- In a solder wire feeder, it presses a ball bearing against the driven roller, with the wire between them.
- Datum: the bearing's axis; depth from the feeder's wall.
- Pivot: a shoulder screw, 4.98 mm across and 10 mm long, 24 mm above the datum.
- Bearing 625, 5 x 16 x 5 mm, its middle 14 mm from the wall, held by an M5 screw. Only its inner ring may be touched.
- Spring: 4.8 mm outside, pushing level with the datum, 5 mm from the wall, with about 30 N. It comes from the left in one feeder and from the right in the other.
- A fixed post stands 7 mm from the datum on the spring's side. It ends 11 mm from the wall, and the bearing must pass in front of it. The bearing must back off at least 1.5 mm to free the wire.
- Flux dust, room temperature.
- One a feeder, two feeders a machine: 400 a year.

The spring pushes almost straight opposite the wire, so the arm hardly bends and aluminium will do. It is a bar 10 mm wide with round ends. That leaves 2 mm to the post, and the bearing backs off about 1.8 mm.

The thickness is 9.8 mm on a 10 mm shoulder, so the screw can be tight while the lever swings. A boss 8 mm across and 1.6 mm high carries the inner ring alone and brings the bearing to its 14 mm.

Both flanks have a spring seat 5.2 mm across and 1.5 mm deep, so one lever serves either hand. The lower end reaches 7 mm past the axis, which keeps the flank nearly flat under the seat.

Spring and bearing are 9 mm apart in depth, so the lever leans slightly within its 0.07 mm of pivot play. I accept that for a ball bearing on wire. It is milled from bar, then laid on each side for the seats.

CAD program (OpenSCAD, mm):

```openscad
// Pinch lever.

$fn = 96;

LEVER_PIVOT = 24;
LEVER_W = 10;
LEVER_T = 9.8;

LEVER_BOSS = [8, 1.6];    // diameter, height
LEVER_SEAT = [5.2, 1.5];  // diameter, depth

eps = 0.01;

// Hole that opens toward +z.
module hole(d, depth) {
    translate([0, 0, -depth])
        cylinder(d = d, h = depth + eps);
}

module lever_body() {
    linear_extrude(LEVER_T)
        hull()
            for (y = [-2, LEVER_PIVOT])
                translate([0, y])
                    circle(d = LEVER_W);
    cylinder(d = LEVER_BOSS[0], h = LEVER_T + LEVER_BOSS[1]);
}

difference() {
    lever_body();
    translate([0, LEVER_PIVOT, LEVER_T])
        hole(5.05, LEVER_T + eps);
    translate([0, 0, LEVER_T + LEVER_BOSS[1]])
        hole(5, LEVER_T + LEVER_BOSS[1] + eps);
    for (side = [-1, 1])
        translate([side * LEVER_W / 2, 0, LEVER_T / 2])
            rotate([0, side * 90, 0])
                hole(LEVER_SEAT[0], LEVER_SEAT[1]);
}
```
